An angle sensor looks at the end of our motor shaft and needs a small magnet spinning true in front of it. Design what holds the magnet.

The magnet is a disc of 6 x 1.5 mm, magnetised across its diameter. The shaft ends in a steel tail 4.97 mm in diameter and 2.4 mm long, behind a 10 mm shoulder. Level with that shoulder is the end of the brake's hub, 20 mm outside, which has nothing else to keep it from creeping off. The sensor board's face is 8 mm from the shoulder, and the chip stands on it; aim for a magnet face about 3 mm from the board. Steel close behind the magnet weakens the field, so keep it nearly 1 mm away. Speed is up to 3,792 rpm. We build 2,000 motors a year.

The holder must not draw the field away from the sensor, which rules out steel; I turn it from brass bar. Pocket and bore are cut in one chucking, because any offset between them shows up as an angle error.

Length is 4.8 mm, which puts the magnet's face 3.2 mm from the board. The pocket is 6.05 mm in diameter and 1.5 mm deep, so the magnet is glued in flush. Its floor lies 3.3 mm from the shoulder. With a 2.4 mm tail, that keeps the magnet 0.9 mm off the steel. The field at the chip should be about 48 mT, still to be measured.

The 5 mm bore slides on the tail with 0.03 mm for adhesive. An outside of 14 mm covers the brake hub's end by 2 mm all round and stops it creeping.

The model, in CadQuery:

```python
"""Magnet holder."""

import cadquery as cq

LEAD_IN = 0.5
TAIL_D = 5
HOLDER_D = 14
HOLDER_L = 4.8
TARGET_D = 6
TARGET_T = 1.5

result = (
    cq.Workplane("XY")
    .circle(HOLDER_D / 2)
    .extrude(HOLDER_L)
    .edges("%CIRCLE")
    .chamfer(0.3)
    .faces(">Z")
    .workplane()
    .cboreHole(TAIL_D, TARGET_D + 0.05, TARGET_T)
    .faces(">Z")
    .edges(cq.selectors.RadiusNthSelector(0))
    .chamfer(0.3)
    .faces("<Z")
    .edges(cq.selectors.RadiusNthSelector(0))
    .chamfer(LEAD_IN)
)
```
